Beside each door of a model coach is an upright brass-coloured grab rail; with eight per coach we need 40,000 a year.

It lies against a flat ABS wall 2 mm thick, with two 1.5 mm holes 22 mm apart, one above the other. Clear glazing lies directly behind the upper hole, so nothing may come through there. To one side a door seam starts 1.25 mm from the line of the holes; to the other a sunk panel starts at 1.8 and a window at 2.05. Below, the flat ends 4 mm under the lower hole.

No fixing may show. Someone may pick the coach up by it: 0.63 kg, or 6.2 N. Outdoor use.

Bent brass wire would look right, but 40,000 pieces would each need two bends and a trim. A moulded ABS bar, sprayed brass colour, comes out finished in shape and cements to the ABS wall. Its back and dowels are masked, and the wall's holes plugged while the body is painted, because paint would weaken the joint.

The bar is 28 mm long, 2 wide and 2.2 high. It clears the seam by 0.25 and the sunk panel by 0.8 mm, and ends 3 mm beyond each hole. The flat back is the mould's parting face; the front edges are rounded by 0.8, so it reads as a round rail.

Two 1.4 mm dowels set its place and angle. They are 1.8 long, so the upper one stops 0.2 short of the glazing. If the whole coach hangs from one rail, it tips until its middle is below the rail. The pull then runs partly out of the wall and partly along it, and mostly along it for rails near the coach's ends. Even without the cement under the bar, and with all the weight on one dowel, that dowel sees 6.2/1.54 = 4 MPa, in tension or in shear, and the cement round it 6.2/(3.14 x 1.4 x 1.8) = 0.8 MPa in shear if the pull is straight out. Both are little for cemented ABS.

The part in CadQuery (millimetres):

```python
"""Grab rail, drawn lying along x, which is upright on the coach. The origin is on its back, midway between the dowels, and +z points out from the wall."""

import cadquery as cq

RAIL_L = 28
RAIL_W = 2
RAIL_H = 2.2
DOWEL_D, DOWEL_L, RAIL_SPAN = 1.4, 1.8, 22  # dowels behind the rail, and their spacing
length = RAIL_L
width = RAIL_W
height = RAIL_H
dowels = (-RAIL_SPAN / 2, RAIL_SPAN / 2)
dowel_l = DOWEL_L

bar = (
    cq.Workplane("XY")
    .slot2D(length, width)
    .extrude(height)
    .faces(">Z")
    .edges()
    .fillet(width / 2 - 0.2)
)
pins = (
    cq.Workplane("XY")
    .pushPoints([(x, 0) for x in dowels])
    .circle(DOWEL_D / 2)
    .extrude(-dowel_l)
)

result = bar.union(pins)
```
